Two kinds of joint in a folding table should share one pivot bolt. Count each stack from the face under the bolt's head.

At the leg: a 25 mm tube, a 3 mm spacer, a 3 mm flat, a 3 mm ring and another 3 mm flat, 37 mm in all. The tube leans 3.5° from square to the bolt, so the head needs about 0.4 mm more. At the guide: a plastic shoe and block up to 22 mm, then a rail from 22.4 to 37.4 mm.

Holes are 6.75 to 6.8 mm, the ring's 7 mm. Both joints must turn freely after a buyer has tightened them hard. The worst load is 330 N at the guide, with 15 mm between the middles of rail and block. A 1 mm washer goes under the nut. Dry rooms. Eight a table, 160,000 a year.

Free turning after hard tightening calls for a shoulder that the nut can pull against. It is 38 mm long: 0.6 mm more than the guide's stack, and 1 mm more than the leg's, of which the leaning tube takes about 0.4 mm. One length therefore serves both joints.

The shoulder is 6.5 mm across, to run in the given holes. At the guide it bends under 330 x 15 = 4950 N mm; with a section modulus of 27 mm³ that is about 184 MPa, well within class 8.8.

The stud is M5 and 9 mm long, enough for the washer, a 6.2 mm lock nut and nearly 2 mm of thread beyond. The step from 6.5 to 5 mm gives the washer its seat. The hexagon head is 10 mm across flats and 3.5 mm high.

It is cold headed from 23MnB4 wire, thread-rolled, hardened and tempered to class 8.8, and zinc plated.

The model, in CadQuery:

```python
"""Leg bolt."""

import math

import cadquery as cq

SMALL_PIN, BIG_PIN = 6.5, 8  # the pivots' shoulders, as in ISO 7379
SHOULDER_BOLTS = {  # the shoulder's diameter and length, thread, across flats, height of the head
    "Beam bolt": (BIG_PIN, 59, 6, 13, 4), "Leg bolt": (SMALL_PIN, 38, 5, 10, 3.5), "Link bolt": (SMALL_PIN, 32, 5, 10, 3.5),
    "Brace bolt": (SMALL_PIN, 21.5, 5, 10, 3.5), "Lock screw": (BIG_PIN, 3.5, 5, 13, 3)}
STUDS = {5: (0.8, 9), 6: (1, 11)}  # pitch and length


def shoulder_bolt(shank, length, thread, flats, head):
    """Origin: under the head."""
    pitch, stud = STUDS[thread]
    return (
        cq.Workplane("XY")
        .polygon(6, flats / math.cos(math.pi / 6))
        .extrude(head)
        .faces("<Z").workplane()
        .circle(shank / 2)
        .extrude(length)
        .faces("<Z").workplane()
        .circle((thread - 0.65 * pitch) / 2)
        .extrude(pitch)
        .faces("<Z").workplane()
        .circle(thread / 2)
        .extrude(stud - pitch)
    )


result = shoulder_bolt(*SHOULDER_BOLTS["Leg bolt"])
```
